Two hoops of 42 mm aluminium tube, 690 mm between centres, form a simulator's canopy and need a cross member near their rear ends. From its middle, it carries two 6 mm thick latch hooks under it at ±236 mm and a thin front panel, held by M4 screws at ±220 mm. The trainee pushes the canopy open by hand against two springs that resist with up to 125 N each. Hands will hold it, and 20 a year are built.

Hooks and panel both want flat faces, so the bar is square tube, 30 × 30 mm with 4 mm walls. Taking the springs' full 250 N in the middle of a 648 mm span gives 40 N·m, and with a section modulus of 3,200 mm³ that is 13 MPa.

It is 6063, like the hoops, so it can be welded to them. The bar is sawn 658.6 mm long and notched at both ends with a 42 mm hole saw, so it seats round each tube and the weld has no gap to fill.

The 4 mm wall holds more than five turns of an M4 thread, so the panel's screws need no nuts inside a closed tube. Welding seals both ends, and a 4 mm hole in the underside lets the hot air out.

CAD program (CadQuery, mm):

```python
"""Canopy bar."""

from math import sqrt
import cadquery as cq

CAGE = 345  # from the middle to a tube's centre
TUBE_D = 42
TOP_BAR = 30
TOP_WALL = 4
TOP_CORNER = 1
FASCIA_SCREW = 220
SIDES = (-1, 1)

COPE_R = TUBE_D / 2


def coped_half(width):
    """Half the sawn length of a bar that is coped between the tubes."""
    return round(CAGE - sqrt(COPE_R ** 2 - (width / 2 - 1) ** 2), 1)


COPES = (
    cq.Workplane("XZ")
    .pushPoints([(side * CAGE, 0) for side in SIDES])
    .circle(COPE_R)
    .extrude(TOP_BAR, both=True)
)
VENT = cq.Workplane("XY", origin=(0, 0, -TOP_BAR / 2)).circle(4 / 2).extrude(TOP_WALL + 2)
FASCIA_HOLES = (
    cq.Workplane("XZ", origin=(0, -TOP_BAR / 2, 0))
    .pushPoints([(side * FASCIA_SCREW, 0) for side in SIDES])
    .circle(4 / 2)
    .extrude(-(TOP_WALL + 2))
)

half = coped_half(TOP_BAR)
bore = (
    cq.Workplane("YZ")
    .rect(TOP_BAR - 2 * TOP_WALL, TOP_BAR - 2 * TOP_WALL)
    .extrude(half, both=True)
)

bar = (
    cq.Workplane("YZ")
    .rect(TOP_BAR, TOP_BAR)
    .extrude(half, both=True)
    .edges("|X")
    .fillet(TOP_CORNER)
    .cut(bore)
    .cut(COPES)
    .cut(VENT)
    .cut(FASCIA_HOLES)
)

result = bar
```
